Each of a motor's twelve stator slots needs insulation between its bare steel and the enamelled wire, at up to 31 V. The slot is 75 mm long, with its flat floor 25.2 mm from the motor's axis, corners of 0.5 mm radius, and straight flanks that lean 15° to its centre line along teeth 3.6 mm wide; the flanks end at the tooth tips, 14.9 mm from the axis. The wire passes 0.27 mm from the flanks and comes no nearer to the axis than 15.8 mm, a winding needle works through the open slot mouth, varnish fixes everything afterwards, and 240,000 liners are needed a year. A moulded disc lies flat on each end of the stack and insulates the steel there, with a cap 4.1 mm wide over each tooth.

With 0.27 mm between wire and steel, a moulded wall is out of the question; polyester film of 0.25 mm fits. It is cut flat on a steel-rule die and creased hot along two lines, which suits 240,000 simple pieces.

The liner is an open channel: one floor and two flanks. It stays open toward the axis because the needle has to enter there. The flanks start 15.2 mm from the axis, measured along the tooth. That is just behind the tooth tips, so the film doesn't stand in the mouth, and it still reaches about 0.6 mm past the innermost wire.

The creases have an outside radius of 0.75 mm, larger than the slot's 0.5 mm, so the film lies on the flat faces and doesn't ride on the corners. Its length is that of the slot, 75 mm. It needn't stand out at the ends, where the discs' caps reach 0.25 mm past each side of the tooth and so cover the film; a longer liner would hold the discs off the stack.

The part in OpenSCAD (millimetres):

```openscad
// Slot liner.

$fn = 96;

STACK_L = 75;
TEETH = 12;
TOOTH_W = 3.6;
SLOT_FLOOR = 25.2;
SLOT_R = 0.5;
LINER_T = 0.25;
LINER_START = 15.2;

function turn(x, y, degrees) = [
    x * cos(degrees) - y * sin(degrees),
    x * sin(degrees) + y * cos(degrees)
];

function slot_half_width(x, tooth = TOOTH_W) =
    x * tan(180 / TEETH) - tooth / 2 / cos(180 / TEETH);

// Upper side of the slot, from its mouth round the corner to the floor.
function slot_side(floor_x, tooth, r) =
    let (cx = floor_x - r, cy = slot_half_width(cx, tooth + 2 * r))
    [
        turn(LINER_START, -tooth / 2, 180 / TEETH),
        for (a = [90 + 180 / TEETH : -360 / $fn : 0])
            [cx + r * cos(a), cy + r * sin(a)]
    ];

module slot_outline(inset) {
    side = slot_side(SLOT_FLOOR - inset, TOOTH_W + 2 * inset, SLOT_R + LINER_T - inset);
    start = inset > 0 ? [[LINER_START - 1, 0]] : [];
    polygon(concat(
        start,
        [for (p = side) [p[0], -p[1]]],
        [for (i = [len(side) - 1 : -1 : 0]) side[i]]
    ));
}

module liner_section() {
    difference() {
        slot_outline(0);
        slot_outline(LINER_T);
    }
}

linear_extrude(height = STACK_L)
    liner_section();
```
